We need the back, sides and front frame edges of a gantry's electrical cabinet. Datum: centre of the back's outer face, x right seen from the door, y up, z towards the door. Floor and roof plates, 660 wide by 460 deep, are welded on 1,274 mm apart. Separate sills finish the opening above and below. The door's inner face is at z 478 and carries 6 mm foam, centred on x ±301, to be squeezed 2 mm.

Panel supports, M6: x ±265, y ±555. Left wall (y/z): 22 mm controls at 480/160, 360/160, 150/180, −570/170; M32 gland −570/80; air unit, M5, at 53/90 and 247/90; M6 earth −420/300. Right wall: fan −480/330 and outlet 520/330, each a 116 mm opening with M5 at ±65; hinge screws, M6, z 434, y ±463 and ±497. Oil mist and dust. 25 a year.

The shell is one 2 mm DC01 sheet, laser-cut and folded six times. Back and sides in one piece leave no vertical seams at the rear to weld or leak, and at 25 a year folding needs no special tool.

The sides run forward to z 460, turn in 28 mm as a lip, then turn forward again as a 14 mm collar. The foam's face stands at 478 − 6 = 472, and the collar ends at 474, which gives the 2 mm squeeze. The collar's metal lies between x 300 and 302, on the foam's centreline. The folds also stiffen the free edges and leave an opening 600 mm wide. Hands reach in past the collars' front edges, which the laser leaves square and sharp, so both corners of each are broken by 0.3 mm before the sheet is folded. That leaves a flat 1.4 mm wide to press into the foam.

All openings are cut in the flat. Controls get 22.5 mm holes, the gland 32.5 mm, M5 screws 5.5 mm and M6 screws 6.6 mm. Inside bend radii are 3 mm. The shell is powder-coated after the cabinet is welded. Powder insulates, so the inner face round the earth hole must be masked, 16 mm across, for the earth lug's toothed washer to meet bare steel. The mask has no shape of its own, so the program notes it at the hole.

CAD program (CadQuery, mm):

```python
"""Cabinet shell."""

import cadquery as cq

CLEAR = {5: 5.5, 6: 6.6}  # ISO 273, medium
SHEET_BREAK = 0.3  # chamfers on the cut edges that a hand meets


def grid(xs, ys):
    return [(x, y) for x in xs for y in ys]


def pair(half, middle=0):
    return (middle - half, middle + half)


BEND_R = 1.5  # inside radius in thicknesses
CONDUIT_THREAD = 32  # M32 x 1.5
CABINET_D, CABINET_W, CABINET_TOP, SKID = 480, 660, 1400, (420, 60, 120, 8)
LID_T, SHELL_T = 3, 2
SHELL_H = CABINET_TOP - SKID[2] - 2 * LID_T
SHELL_D = 460
LIP = 28
SEAL_T = 6
SEAL_SQUEEZE = 2
COLLAR = CABINET_D - SHELL_T - SEAL_T + SEAL_SQUEEZE - SHELL_D
SHELL_SIDE = [
    (CABINET_W / 2, 0),
    (CABINET_W / 2, SHELL_D),
    (CABINET_W / 2 - LIP, SHELL_D),
    (CABINET_W / 2 - LIP, SHELL_D + COLLAR),
]
SHELL_INSIDE = [
    (CABINET_W / 2 - SHELL_T, SHELL_T),
    (CABINET_W / 2 - SHELL_T, SHELL_D - SHELL_T),
    (CABINET_W / 2 - LIP - SHELL_T, SHELL_D - SHELL_T),
    (CABINET_W / 2 - LIP - SHELL_T, SHELL_D + COLLAR),
]
KNUCKLE = 12

# places on the side walls: (y, z)
HINGE_HOLES = [(y + dy, CABINET_D + KNUCKLE / 2 - 52) for y in pair(480) for dy in pair(17)]
STOP_BUTTON_ON, ISOLATOR_ON, MAINS_ON, GATE_ON, VALVE_ON, AIR_ON = (
    (480, 160), (360, 160), (-570, 80), (-570, 170), (150, 180), (150, 90))
FAN_ON, OUTLET_ON = (-480, 330), (520, 330)
VENT_BORE = 116
VENT_HOLES = [spot for y, z in (FAN_ON, OUTLET_ON) for spot in grid(pair(65, y), pair(65, z))]
EARTH_AT = (-420, 300)
LUG = 14
AIR_UNIT_L = 180
AIR_HOLES = grid(pair((AIR_UNIT_L + LUG) / 2, AIR_ON[0]), [AIR_ON[1]])


def bends(corners):
    """Picks the edges at these corners of the section, on both sides of the shell."""
    return lambda e: (round(abs(e.Center().x), 3), round(e.Center().z, 3)) in corners


half = SHELL_SIDE + SHELL_INSIDE[::-1]
shell = (
    cq.Workplane("XZ")
    .polyline(half + [(-x, z) for x, z in half[::-1]])
    .close()
    .extrude(SHELL_H / 2, both=True)
)
shell = (
    shell.edges("|Y")
    .filter(bends([SHELL_INSIDE[0], SHELL_INSIDE[1], SHELL_SIDE[2]]))
    .fillet(BEND_R * SHELL_T)
)
shell = (
    shell.edges("|Y")
    .filter(bends([SHELL_SIDE[0], SHELL_SIDE[1], SHELL_INSIDE[2]]))
    .fillet((BEND_R + 1) * SHELL_T)
)
shell = shell.faces(">Z").edges("|Y").chamfer(SHEET_BREAK)  # the collars' front edges

# back: mounting panel
shell = (
    shell.copyWorkplane(cq.Workplane("XY", origin=(0, 0, SHELL_T)))
    .pushPoints(grid(pair(265), pair(555)))
    .hole(CLEAR[6], SHELL_T)
)

# right wall: hinges, fan and outlet
shell = (
    shell.copyWorkplane(cq.Workplane("YZ", origin=(CABINET_W / 2, 0, 0)))
    .pushPoints(HINGE_HOLES)
    .hole(CLEAR[6], SHELL_T)
    .pushPoints([FAN_ON, OUTLET_ON])
    .hole(VENT_BORE, SHELL_T)
    .pushPoints(VENT_HOLES)
    .hole(CLEAR[5], SHELL_T)
)

# left wall, from its inner face
shell = (
    shell.copyWorkplane(cq.Workplane("YZ", origin=(SHELL_T - CABINET_W / 2, 0, 0)))
    .pushPoints(AIR_HOLES)
    .hole(CLEAR[5], SHELL_T)
    .pushPoints([STOP_BUTTON_ON, ISOLATOR_ON, GATE_ON, VALVE_ON])
    .hole(22.5, SHELL_T)  # IEC 60947-5-1, size 22
    .pushPoints([MAINS_ON])
    .hole(CONDUIT_THREAD + 0.5, SHELL_T)
    .pushPoints([EARTH_AT])
    .hole(CLEAR[6], SHELL_T)  # inner face masked 16 across when powder-coated
)

result = shell
```
